Twenty times a year we need a housing for the 48 V supply of a rolling frame. It stands over a 60 mm wide beam, behind a column whose centre on the beam's top is the datum. It may reach from 110 to 360 mm behind the datum, 172 mm up, 60 mm outward and 105 mm inward, and opens inward for service. A 1.5 mm saddle, welded under its floor, is screwed to the beam's outer face and carries it. A flanged door closes the inner side, on two M4 screws through each end wall, 110 mm apart and 14 mm from the rim. Inside go a battery, 86 x 124 x 125 mm, with M5 inserts 60 x 106 mm apart below; a contactor, fuse and bus bar, each on two M4 screws 46 mm apart; and a DIN rail with two 4.5 mm holes 60 mm apart. The rear takes a main switch (59 mm hole, M4 on a 55 mm square) and two 22 mm panel parts. A motor driver sits on top, on M4 screws 110 mm apart. Cables pass through four holes in the beam's top: two at 135 mm, 19 mm to either side of its middle, one at 155 mm, 19 mm outward, and one at 209 mm, in the middle. Contents weigh 4 kg.

Everything is reached from the inner side, so the box is a deep tray on its side: a back and four walls bent up from one DC01 sheet. At 20 a year laser and press brake need no tooling. A thickness of 1.5 mm carries 4 kg and takes pressed fasteners.

It measures 236 x 150 x 162 mm. The length holds the rear switchgear, the battery and the DIN parts in a row. The depth covers the 124 mm battery and leaves a lane for cables.

The battery and floor gear are screwed from below, through plain holes. The DIN rail's studs are pressed flush into the back, so nothing stands out on the outer side. Holes on top take clinch nuts for the driver, so that it comes off without a nut to hold inside. Cable holes are 11 mm, for grommets.

Top and floor reach over the end walls to close the corners. Open edges are broken by 0.3 mm, because hands reach in.

The model, in CadQuery:

```python
"""Battery box."""

import cadquery as cq

BOTH = (-1, 1)
CLEAR = {3: 3.4, 4: 4.5, 5: 5.5, 6: 6.6, 8: 9, 10: 10.5, 12: 13}
edge_break = 0.3  # at 45 degrees, on the open cut edges of pieces too large for the tumbler
profile = 60
beam_under = 180
beam_top = beam_under + profile
cable_hole = 11
loom_x = -135
loom_us = (-19, 0, 19)
control_x, box_lead_x = loom_x - 20, -209  # the right wheel's leads drop through the battery box at box_lead_x
entries = [(loom_x, loom_us[0]), (box_lead_x, loom_us[1]), (loom_x, loom_us[2]), (control_x, loom_us[2])]  # into the beam: minus, hub, plus and control leads
box_x, box_long, box_outer, box_high, box_t = -238, 236, 50, 162, 1.5
box_width = 150
box_u = box_outer - box_width / 2
box_under = beam_top + box_t
door_screws = (-55, 55)
door_screw_y = box_width / 2 - 14
battery_x = -259
battery_u = -16
battery_feet = [(a * 30, b * 53) for a in BOTH for b in BOTH]
din_x = -164
din_z = 330
din_studs = (-30, 30)
floor_gear = {"Contactor": (-326, -58, (0, 1)), "Minus bar": (-165, -60, (1, 0))}  # x, u, and the line of their two screws
gear_screw = 23
main_fuse_at = (22, 285)
main_switch_at = (-40, 356)
main_switch_hole = 59
main_switch_screws = [(a * 27.5, b * 27.5) for a in BOTH for b in BOTH]
panel_hole, box_panel = 22.5, {"Reset button": (22, 380), "Charging socket": (22, 344)}
clinch_hole = 5.4
flush_stud_hole = 4
wheel_driver_screw = 55
wheel_driver_xs = (-293, -204)


def holes(d, points, plane, origin):
    """Cutters through one sheet, from a plane along its normal."""
    return cq.Workplane(plane, origin=origin).pushPoints(points).circle(d / 2).extrude(box_t)


def channel(width, deep, t, plane):
    """The section of a bent U: its back lies on a = 0, its flanges reach a = deep, inner radius t."""
    w = width / 2
    return (
        cq.Workplane(plane)
        .moveTo(deep, w)
        .lineTo(2 * t, w)
        .tangentArcPoint((0, w - 2 * t), relative=False)
        .lineTo(0, 2 * t - w)
        .tangentArcPoint((2 * t, -w), relative=False)
        .lineTo(deep, -w)
        .lineTo(deep, t - w)
        .lineTo(2 * t, t - w)
        .tangentArcPoint((t, 2 * t - w), relative=False)
        .lineTo(t, w - 2 * t)
        .tangentArcPoint((2 * t, w - t), relative=False)
        .lineTo(deep, w - t)
        .close()
    )


def is_open_edge(edge):
    """The square edges that a hand meets, on the outermost faces; the bend lines at the back are left out."""
    c = edge.Center()
    outermost = (
        abs(abs(c.x) - box_long / 2) < 1e-3
        or abs(c.y - box_width / 2) < 1e-3
        or abs(abs(c.z) - box_high / 2) < 1e-3
    )
    return outermost and c.y > -box_width / 2 + 2 * box_t + 0.1


battery_screws = [(battery_x + x, battery_u + u) for x, u in battery_feet]  # x and u, in the floor
floor_screws = [(x + a * gear_screw * line[0], u + a * gear_screw * line[1]) for x, u, line in floor_gear.values() for a in BOTH]
wall_screws = [(main_switch_at[0] + u, main_switch_at[1] + z) for u, z in main_switch_screws] + [(main_fuse_at[0], main_fuse_at[1] + a * gear_screw) for a in BOTH]  # u and height


def battery_box_blank():
    """A deep tray on its side, open toward +y, which is inward; its origin is the middle of the box, 238 behind the brief's datum, 25 inward and 82.5 up.
    In the values above, x runs forward and u outward from the column's middle, and heights count from the ground, 240 below the datum."""
    bend, deep, y = 2 * box_t, box_width, -box_width / 2
    floor, lid, mid = -box_high / 2, box_high / 2, box_under + box_high / 2
    end = box_long / 2
    upright = cq.Plane(origin=(0, y, floor + bend), xDir=(0, 1, 0), normal=(0, 0, 1))
    lengthwise = cq.Plane(origin=(bend - end, y, 0), xDir=(0, 1, 0), normal=(1, 0, 0))
    part = channel(box_long, deep, box_t, upright).extrude(box_high - 2 * bend)
    part = part.union(channel(box_high, deep, box_t, lengthwise).extrude(box_long - 2 * bend))

    # top and floor reach over the end walls to close the corners
    start = y + bend + box_t
    wall_high = box_high - 2 * box_t - 1
    for z in (floor, lid - box_t):
        part = part.union(cq.Workplane(origin=(-end, start, z)).box(box_long, -y - start, box_t, centered=False))
    for x in (-end, end - box_t):
        part = part.union(cq.Workplane(origin=(x, start, -wall_high / 2)).box(box_t, -y - start, wall_high, centered=False))

    for x in (-end, end - box_t):
        part = part.cut(holes(CLEAR[4], [(door_screw_y, z) for z in door_screws], "YZ", (x, 0, 0)))
    for d, points in ((panel_hole, box_panel.values()), (main_switch_hole, [main_switch_at]), (CLEAR[4], wall_screws)):
        part = part.cut(holes(d, [(box_u - u, z - mid) for u, z in points], "YZ", (-end, 0, 0)))
    for d, points in ((CLEAR[5], battery_screws), (CLEAR[4], floor_screws), (cable_hole, entries)):
        part = part.cut(holes(d, [(x - box_x, box_u - u) for x, u in points], "XY", (0, 0, floor)))
    part = part.cut(holes(cable_hole, [(box_lead_x - box_x, box_u - u) for u in loom_us[1:]], "XY", (0, 0, lid - box_t)))
    part = part.cut(holes(clinch_hole, [(wheel_driver_xs[0] + a * wheel_driver_screw - box_x, box_u) for a in BOTH], "XY", (0, 0, lid - box_t)))
    part = part.cut(holes(flush_stud_hole, [(din_x + x - box_x, din_z - mid) for x in din_studs], "XZ", (0, y + box_t, 0)))
    return part


blank = battery_box_blank()

result = blank.edges("%LINE").filter(is_open_edge).chamfer(edge_break)
```
